This piece carries a fibre cleaver's scoring disc on a sliding carriage, and also times the break: it holds a sprung pin up, drops it at the end of the stroke, then latches behind it.

Datum: disc axis at the bracket's back; x forward, y outward, z up.
- Disc: 22 mm across, 4 mm bore, 2 mm thick, cutting plane at y = 5, clamped by an M2.5 screw. Centring within 0.005 mm.
- Pivot dowel 3 mm at (-7.4, -2.4), standing out of the carriage to y = 2. Tilt 1.54° each way.
- M2 lock screws at (16.6, -1.7) and (13, -7.5).
- Adjuster's crank, 3.48 mm, centred 0.7 mm round (18.2, -6.9).
- Sprung pin: 2 mm across, at y = 2.4. It stands at x = 6.1 when latched and x = -8.9 at the start; tip at z = 8.5 when down, to be held at z = 10.
- Carriage pocket: x = -13 to 21.5, above z = -12. Above z = 2.4, a deck slot from y = -0.2 to 10.2.
- Latch load 50 N. 4,000 a year.

A hard pin rubs along this piece at every cut, so I choose 42CrMo4 steel, milled and nickel plated with the fits masked.

The plate is 3.6 mm thick. A 10 mm hub brings the disc's seat to y = 4, which puts the cutting plane at y = 5. The spigot is ground to 3.995 mm, and at 1.8 mm high it stays below the disc's face, so the screw clamps the disc.

The top edge is the cam, flat at z = 10 from x = -10 to 5.1. Its front end lines up with the pin's rear edge in the latched place, so the pin drops there and blocks the way back over 1.5 mm of height. Above z = 2.2 the cam is cut back to 2.6 mm, which leaves 1.2 mm to the deck slot and still carries the whole pin.

The lock holes are 3.4 mm, since the farther screw needs 0.65 mm of movement each way. The fork is 3.5 mm wide and open at the front, so the crank can slide as the plate tilts.

The part in OpenSCAD (millimetres):

```openscad
// Blade bracket. Its top edge is the cam: it holds up the follower (the sprung pin, which the anvil carries), lets it fall at its end, and latches behind it.

$fn = 96;

CLOSE = 0.01;  // off the eccentric's radii, and over the pivot's diameter: these fits set the blade's height
ANVIL_X = 31.7;
FOLLOWER = [-4.1, -2.6];
FOLLOWER_D = 2;
BLADE_X = 21.5;
BRACKET_REAR = -10;
BRACKET_FRONT = 21;
BRACKET_LOW = -10.5;
BRACKET_TOP = 1.2;
BRACKET_T = 3.6;
BRACKET_R = 2;
// the cam rises through the deck, beside the blade
CAM_T = 2.6;
CAM_ROOT = 2.2;
CAM_TOP = 10;
CAM_R = 3;
HUB_D = 10;
HUB_T = 4;
SPIGOT_D = 3.995;
SPIGOT_H = 1.8;
LOCK_SCREWS = [[16.6, -1.7], [13, -7.5]];
LOCK_HOLE = 3.4;
PIVOT = [-7.4, -2.4];
PIVOT_D = 3;
ECCENTRIC = [18.2, -6.9];
THROW = 0.7;
CRANK_D = 3.5;
CAM_END = ANVIL_X + FOLLOWER[0] - FOLLOWER_D / 2 - BLADE_X;
eps = 0.01;

// Extrudes a profile, drawn in x and z, from y to y + t.
module side(y, t) {
    translate([0, y + t, 0])
        rotate([90, 0, 0])
            linear_extrude(t)
                children();
}

module plate() {
    side(0, BRACKET_T)
        offset(r = -CAM_R) offset(delta = CAM_R) {  // rounds the inner corner at the cam's end
            hull() {
                for (x = [BRACKET_REAR + BRACKET_R, BRACKET_FRONT - BRACKET_R])
                    translate([x, BRACKET_LOW + BRACKET_R])
                        circle(BRACKET_R);
                translate([BRACKET_REAR, BRACKET_LOW + BRACKET_R])
                    square([BRACKET_FRONT - BRACKET_REAR, BRACKET_TOP - BRACKET_LOW - BRACKET_R]);
            }
            translate([BRACKET_REAR, BRACKET_LOW + BRACKET_R])
                square([CAM_END - BRACKET_REAR, CAM_TOP - BRACKET_LOW - BRACKET_R]);
        }
}

module lock_holes() {
    side(-eps, BRACKET_T + 2 * eps)
        for (p = LOCK_SCREWS)
            translate(p) circle(d = LOCK_HOLE);
}

module pivot_hole() {
    side(-eps, BRACKET_T + 2 * eps)
        translate(PIVOT) circle(d = PIVOT_D + CLOSE);
}

// fork for the eccentric's crank
module fork() {
    side(-eps, BRACKET_T + 2 * eps)
        hull()
            for (x = [ECCENTRIC[0] - THROW, BRACKET_FRONT + CRANK_D])
                translate([x, ECCENTRIC[1]]) circle(d = CRANK_D);
}

// the cam is thinner, to clear the deck's slot
module cam_relief() {
    side(-eps, BRACKET_T - CAM_T + eps)
        translate([BRACKET_REAR - eps, CAM_ROOT])
            square([BRACKET_FRONT - BRACKET_REAR + 2 * eps, CAM_TOP - CAM_ROOT + eps]);
}

module hub() {
    side(BRACKET_T - eps, HUB_T - BRACKET_T + eps) circle(d = HUB_D);
}

module spigot() {
    side(HUB_T - eps, SPIGOT_H + eps) circle(d = SPIGOT_D);
}

module bore() {
    side(-eps, HUB_T + SPIGOT_H + 2 * eps) circle(d = 2.5);
}

difference() {
    union() {
        difference() {
            plate();
            lock_holes();
            pivot_hole();
            fork();
            cam_relief();
        }
        hub();
        spigot();
    }
    bore();
}
```
